At the foot of the boom's lift cylinder a 70 mm pin passes through two steel side plates, and the pin needs proper support on both sides of the cylinder's eye. From the middle plane, each side plate runs from 95 to 125 mm. The eye and its spacers need everything out to 41 mm. The pin's head, 110 mm in diameter, must seat on a flat face level with the outside of the plate. The plates' holes can be cut to suit. At 250 bar the cylinder pushes with 385 kN, half on each side, and the direction turns slowly as the boom rises. The joint is outdoors and sees hammer shock. We use 80 a year.

A 30 mm plate alone would leave the pin hanging free for 54 mm between plate and eye, and bending it at every lift. The boss fills that room: it runs from 41 to 125 mm, 84 mm long, and supports the pin right up to the spacers.

Its outside diameter is 110 mm, the same as the pin's head, so the head seats fully. With a 70 mm bore the wall is 20 mm. Suppose all 192 kN sat on the inner edge, 54 mm from the plate: 10.4 kN m on this ring gives 95 MPa. In S355 that is comfortable, and the average pressure on the pin is 192,000 / (70 x 84) = 33 MPa.

It is turned from hollow bar, which saves drilling out the core, and welded into the plate. Facing and boring in line with the opposite boss come after welding. The program gives the finished size, so the blank is turned with stock for both cuts: 88 mm long, 2 mm over at each end, with a 66 mm bore.

CAD program (CadQuery, mm):

```python
"""Bracket eye boss, at its finished size. z runs along the pin from the boss's inner face, 41 mm from the middle plane."""

import cadquery as cq

EYE_PIN_D = 70
EYE_PIN_HEAD = 110
BRACKET_Y = 125
EYE_GAP = 41
CHAMFER = 1


def make_bracket_eye_boss():
    return (
        cq.Workplane("XY")
        .circle(EYE_PIN_HEAD / 2)
        .circle(EYE_PIN_D / 2)
        .extrude(BRACKET_Y - EYE_GAP)
        .edges("%CIRCLE")
        .chamfer(CHAMFER)
    )


result = make_bracket_eye_boss()
```
